Behind the left headlamp opening of a small electric vehicle, this part forms the dark mesh seen below the lamp, backs the smoked lens that is glued to it, holds the LED board and ties two body shells together. From the axle's centre at the machine's middle (x left, y rearward, z up), the shells' 5.6 mm screw posts end at (84, -108, 8), (124, -91, 73), (189, -76, 52) and (112, -95, -21); the lens's back lies 2.5 mm under a painted skin that runs from (x, y) = (60, -126) to (207, -94) at z = 20 and from (100, -116) to (210, -91) at z = 55, with a rounded outer corner. The board's face lies at y = -87, centred on x = 140, z = 58, with screws 36 mm apart on a line rising outward at 21 degrees; a tyre turns behind, 88 mm in radius at x = 167 and 75 mm at x = 134 and 200, it works outdoors, and 20,000 are needed a year.

One thin piece can do all four jobs if everything on it points fore and aft. It is injection moulded in black PC-ABS and drawn along y, so mesh, cups, posts and window need no slides.

The panel is 2 mm thick and follows the skin at a depth of 2.6 mm, which leaves 0.1 mm for the glue behind the lens. Following the skin also keeps it forward of the tyre.

Four cups, 9 mm outside and 6 mm inside, slip over the shells' posts and locate the part before any screw goes in. Their 2 mm floors have 3.2 mm holes for screws from behind. Two cups take posts of the upper shell and two of the lower, which ties the shells together.

The LEDs shine through a window of 26 × 8 mm, set at the board's slant. Two posts with 1.8 mm pilot holes hold the board. The mesh has 4.6 mm holes, staggered at 7.5 mm, so 2.9 mm of plastic remains between them.

The part in build123d (millimetres):

```python
"""Left front grille."""

import math
from functools import cache
from build123d import *

WALL = 2.5  # of all shells
FAR = 300  # beyond the body, for cuts that go right through
CUT, KEEP, ASIDE = Mode.SUBTRACT, Mode.INTERSECT, Mode.PRIVATE
SIDE_SEAM = 7
FRONT_ROWS = [
    (-60, -102, (6, -101.5), (30, -101), (197, -81), 203),
    (-7, -132, (6, -131.3), (30, -130), (203, -95), 207),
    (20, -134, (24, -128), (60, -126), (207, -94), 210),
    (55, -128, (37, -120), (100, -116), (210, -91), 213),
    (85, -117, (42, -109), (138, -102), (207, -84), 211),
    (105, -108, (44, -101), (158, -91), (196, -80), 201),
    (128, -97, (45, -91), (166, -79), (178, -75), 183),
]
REAR_ROWS = [
    (-60, 122, (30, 121), (90, 113), (195, 84), 203),
    (-7, 167, (30, 166), (56, 163), (197, 113), 207),
    (20, 171, (34, 169), (68, 165), (200, 114), 210),
    (55, 171, (42, 165), (118, 148), (203, 111), 213),
    (85, 170, (46, 158), (160, 125), (200, 108), 211),
    (105, 163, (46, 152), (162, 115), (189, 103), 201),
    (128, 154, (46, 143), (154, 105), (172, 96), 183),
]
FRONT_CORNER, REAR_CORNER = (30, 48), (14, 30)  # length of the rounding along the end and along the side
FRONT_GRILLE = [(66, 8), (62, 18), (104, 63), (112, 80), (136, 80), (186, 85), (196, 58), (194, 44), (162, -19), (124, -20), (119, -28), (105, -28), (100, -20), (76, -11)]
FRONT_MESH = [(92, -8), (166, 35), (150, -9)]
FRONT_CUPS = [(84, 8, -108), (124, 73, -91), (189, 52, -76), (112, -21, -95)]  # x, z, and y of the screw boss's end
FRONT_LAMP = (140, 58), 21, -87  # middle, slant and y of the lamp board
LAMP_HOLES = 36
MESH_PITCH, MESH_HOLE = 7.5, 4.6
BACKING = WALL + 0.1, WALL + 2.1  # a grille lies so deep under the skin


def spot(axis, u, v, w):
    """The point (u, v) of a view along the axis, at station w. Views: x shows (y, z), y shows (x, z), z shows (x, y)."""
    return Vector(*{"x": (w, u, v), "y": (u, w, v), "z": (u, v, w)}[axis])


def tan(degrees):
    return math.tan(math.radians(degrees))


def polar(r, degrees, centre=(0, 0)):
    return centre[0] + r * math.cos(math.radians(degrees)), centre[1] + r * math.sin(math.radians(degrees))


def rect(u0, u1, v0, v1):
    return [(u0, v0), (u1, v0), (u1, v1), (u0, v1)]


def spun(points, degrees, centre=(0, 0)):
    return [(*polar(p[1], degrees + 90, polar(p[0], degrees, centre)), *p[2:]) for p in points]


def grown(corners, grow, r=0):
    """The corners of a polygon that is grown all round: place, radius, and the ways in and out."""
    flat = [Vector(*c[:2]) for c in corners]
    hand = math.copysign(1, sum(a.cross(b).Z for a, b in zip(flat, flat[1:] + flat[:1])))
    for k, corner in enumerate(corners):
        come, go = (flat[k] - flat[k - 1]).normalized(), (flat[(k + 1) % len(flat)] - flat[k]).normalized()
        point, radius = flat[k] + (come + go).cross(Vector(0, 0, hand)) * (grow / (1 + come.dot(go))), corner[2] if len(corner) > 2 else r
        yield point, radius and max(radius + math.copysign(1, come.cross(go).Z * hand) * grow, 0.3), come, go


def sketch(axis, corners, at, r=0, grow=0):
    """A polygon with corners of radius r (or a corner's own third number), grown all round."""
    bends = []
    for point, radius, come, go in grown(corners, grow, r):
        turn = math.radians(come.get_angle(go))
        if radius:
            reach, crown = radius * math.tan(turn / 2), radius / math.cos(turn / 2) - radius
            bends.append([point - come * reach, point + (go - come).normalized() * crown, point + go * reach])
        else:
            bends.append([point])
    bends = [[spot(axis, p.X, p.Y, at) for p in bend] for bend in bends]
    edges = []
    for bend, after in zip(bends, bends[1:] + bends[:1]):
        edges += [Edge.make_three_point_arc(*bend)] if len(bend) > 1 else []
        edges += [Edge.make_line(bend[-1], after[0])] if (bend[-1] - after[0]).length > 1e-6 else []
    return Face(Wire(edges))


def pad(axis, outlines, start, end, draft=0, r=0, grow=0, mode=Mode.ADD):
    """Extrudes one polygon, or several, from start to end. It narrows on its way by the draft."""
    way = spot(axis, 0, 0, end - start).normalized()
    outlines = outlines if isinstance(outlines[0], list) else [outlines]
    faces = [sketch(axis, o if sketch(axis, o, start, r).normal_at().dot(way) > 0 else o[::-1], start, r, grow) for o in outlines]
    return extrude(faces, amount=abs(end - start), dir=way, taper=draft, mode=mode)


def pocket(*sizes, **more):
    return pad(*sizes, **more, mode=CUT)


def boss(axis, centres, d, start, end, draft=0, mode=Mode.ADD):
    """Round bosses, d across at start. They narrow toward end by the draft, or widen if it is negative."""
    way, length = spot(axis, 0, 0, end - start), abs(end - start)
    planes = [Plane(spot(axis, *c[:2], start), z_dir=way) for c in centres]
    rods = [Solid.make_cone(d / 2, d / 2 - length * tan(draft), length, p) if draft else Solid.make_cylinder(d / 2, length, p) for p in planes]
    return Part(rods) if mode is ASIDE else add(rods, mode=mode)


def bore(*sizes, **more):
    return boss(*sizes, **more, mode=CUT)


def plan_of(row):
    return [Vector(0, row[1]), *(Vector(*p) for p in row[2:5]), Vector(row[5], SIDE_SEAM)]


def level(rows, k, depth, corner):
    """The left half of one level of the skin, so deep under the paint."""
    here, under, over = rows[k], rows[max(k - 1, 0)], rows[min(k + 1, len(rows) - 1)]
    plan, way = plan_of(here), math.copysign(1, here[1])
    outward = [(b - a).normalized().cross(Vector(0, 0, -way)) for a, b in zip(plan, plan[1:])]
    points = []
    for i, point in enumerate(plan):
        a, b = outward[max(i - 1, 0)], outward[min(i, 3)]
        out = Vector(0, way) if i == 0 else Vector(1, 0) if i == 4 else (a + b) / (1 + a.dot(b))
        lean = (plan_of(over)[i] - plan_of(under)[i]).dot(out.normalized()) / (over[0] - under[0])
        points.append(point - out * (depth * math.hypot(1, lean)) + Vector(0, 0, here[0]))
    middle, ridge, crease, apex, seam = points
    start = apex + (crease - apex).normalized() * min(corner[0] - depth / 2, 0.6 * (crease - apex).length)
    end = apex + (seam - apex).normalized() * (corner[1] - depth / 2)
    centre = Vector(0, SIDE_SEAM, here[0])
    lines = [(end, seam), (seam, centre), (centre, middle), (middle, ridge), (ridge, crease), (crease, start)]
    return Wire([Edge.make_bezier(start, apex, end), *(Edge.make_line(*line) for line in lines)])


@cache
def skin(end, depth=0):
    """The left half of the body's "front" or "rear", lofted through its levels, with a crease at the chin."""
    rows, corner = (FRONT_ROWS, FRONT_CORNER) if end == "front" else (REAR_ROWS, REAR_CORNER)
    levels = [level(rows, k, depth, corner) for k in range(len(rows))]
    with BuildPart() as body:
        add(Solid.make_loft(levels[1:]))
        add(Solid.make_loft(levels[:2], ruled=True))
    return body.part


def skin_y(end, x, z, depth=0):
    """Where the skin lies at (x, z)."""
    return max((p.Y for f in skin(end, depth).faces() for p, _ in f.find_intersection_points(Axis((x, 0, z), (0, 1, 0)))), key=abs)


def screw_posts(end, posts, d, pilot, depth=WALL):
    """Takes posts (x, z, y of the end) out of the room behind a wall. They are cored for thread-forming screws."""
    for x, z, y in posts:
        root = skin_y(end, x, z, depth)
        bore("y", [(x, z)], d, y, root + math.copysign(12, root), -0.6)
        boss("y", [(x, z)], pilot, y, y + math.copysign(min(abs(root - y) - 0.5, 4.5 * pilot), root), 0.5)


def mesh_holes(field):
    """Staggered holes that fill a polygon."""
    inside = sketch("z", field, 0)
    grid = [((i + j % 2 / 2) * MESH_PITCH, j * MESH_PITCH * math.sqrt(3) / 2 - 7) for i in range(10, 26) for j in range(11)]
    return [p for p in grid if inside.is_inside((*p, 0))]


def lamp_screws(lamp):
    return [(*polar(side * LAMP_HOLES / 2, lamp[1], lamp[0]), lamp[2]) for side in (-1, 1)]


def cup_mouths(cups):
    """The hollows of a grille's cups, which the shell's screw posts enter."""
    for x, z, y in cups:
        bore("y", [(x, z)], 6, y, y + math.copysign(35, y), -0.8)


def grille(end, outline, field, light, cups, lamp):
    """The black back of a lamp: mesh, a window for the LEDs, cups for its screws and posts for the lamp board."""
    way = -1 if end == "front" else 1
    with BuildPart() as room:
        add(skin(end, BACKING[1]))
        for x, z, y in cups:
            bore("y", [(x, z)], 9, y - 2 * way, y + 35 * way, -0.8)
        screw_posts(end, lamp_screws(lamp), 5, 1.8, BACKING[1])
    with BuildPart() as back:
        add(skin(end, BACKING[0]))
        pad("y", outline, 60 * way, FAR * way, r=3, mode=KEEP)
        add(room.part, mode=CUT)
        cup_mouths(cups)
        bore("y", cups, 3.2, 60 * way, FAR * way)
        bore("y", mesh_holes(field), MESH_HOLE, 60 * way, FAR * way)
        pocket("y", light, 60 * way, FAR * way, r=2)
    return back.part


@cache
def make_left_front_grille():
    return grille("front", FRONT_GRILLE, FRONT_MESH, lamp_window(FRONT_LAMP), FRONT_CUPS, FRONT_LAMP)


def lamp_window(lamp):
    return spun(rect(-13, 13, -4, 4), lamp[1], lamp[0])


result = make_left_front_grille()
```
